Please design the cross wall of a narrow control cabinet, between the electrical room behind and the column's room in front.

Heights are from the deck, widths from the centre line. The column's foot plate passes underneath, 280 mm wide and 20 mm high. Side panels overlap the wall's edges up to 870 mm, with their inner faces at ±158 mm. Above that the wall shows and closes the rear room's roof, 940 mm high and 320 mm wide.

Cables pass in three grommets for Ø32 holes, at ±55 mm, 745 mm high, and at +125 mm, 250 mm high. The plate with the switchgear, about 25 kg, stands on the deck and is steadied here by two M5 screws at +24 mm, 105 and 640 mm high; nuts can't be held from the front. Four small tabs for the panels' screws are welded to the front, 15 and 855 mm high. 250 a year.

Since the switchgear stands on the deck, this wall only steadies it, and 2 mm DC01 sheet is enough. The roof and side frames are welded to it only above 870 mm and stiffen it there; below that, the side panels screwed to its tabs and the switchgear's plate keep it flat. So it is one laser-cut blank without folds, powder coated with the cabinet.

The outline has two widths. Up to 870 mm it is 312 mm wide, which leaves 2 mm to each side panel. Above, it widens to 320 mm and covers the roof's full width. At the bottom a notch of 284 × 22 mm clears the column's foot plate by 2 mm on each side and on top.

Three Ø32 holes take the grommets. Two Ø6.4 holes take self-clinching M5 nuts, so the switchgear's screws go in from behind and nobody has to hold a nut.

The part in CadQuery (millimetres):

```python
"""Partition, lying on its back: x runs from the centre line, y up from the deck, z toward the column.
The heights in the constants are from the floor, BASE_H below the deck."""

import cadquery as cq

BASE_H = 135
PLATE = 20
COLUMN_FOOT = (280, 310)
RISER_X = 55
RISER_Z = 880
SHEET = 2
CAB_W = 320
ROOF_Z = 1075
PANEL_TOP = 1005
WALL_W = 312
PLATE_EARS_Z = (240, 775)
PLATE_SCREW_X = 24
FIELD_WAY = (125, 385)
GROMMET_D = 32
CLINCH_HOLE = 6.4  # M5 self-clinching nut

WAYS = [(RISER_X, RISER_Z), (-RISER_X, RISER_Z), FIELD_WAY]

arch = COLUMN_FOOT[0] / 2 + 2
half = [(arch, BASE_H + PLATE + 2), (arch, BASE_H), (WALL_W / 2, BASE_H), (WALL_W / 2, PANEL_TOP), (CAB_W / 2, PANEL_TOP), (CAB_W / 2, ROOF_Z)]

result = (
    cq.Workplane("XY")
    .polyline([(x, z - BASE_H) for x, z in half + [(-x, z) for x, z in half[::-1]]])
    .close()
    .extrude(SHEET)
    .faces(">Z")
    .workplane(origin=(0, 0, SHEET))
    .pushPoints([(x, z - BASE_H) for x, z in WAYS])
    .hole(GROMMET_D)
    .faces(">Z")
    .workplane(origin=(0, 0, SHEET))
    .pushPoints([(PLATE_SCREW_X, z - BASE_H) for z in PLATE_EARS_Z])
    .hole(CLINCH_HOLE)
)
```
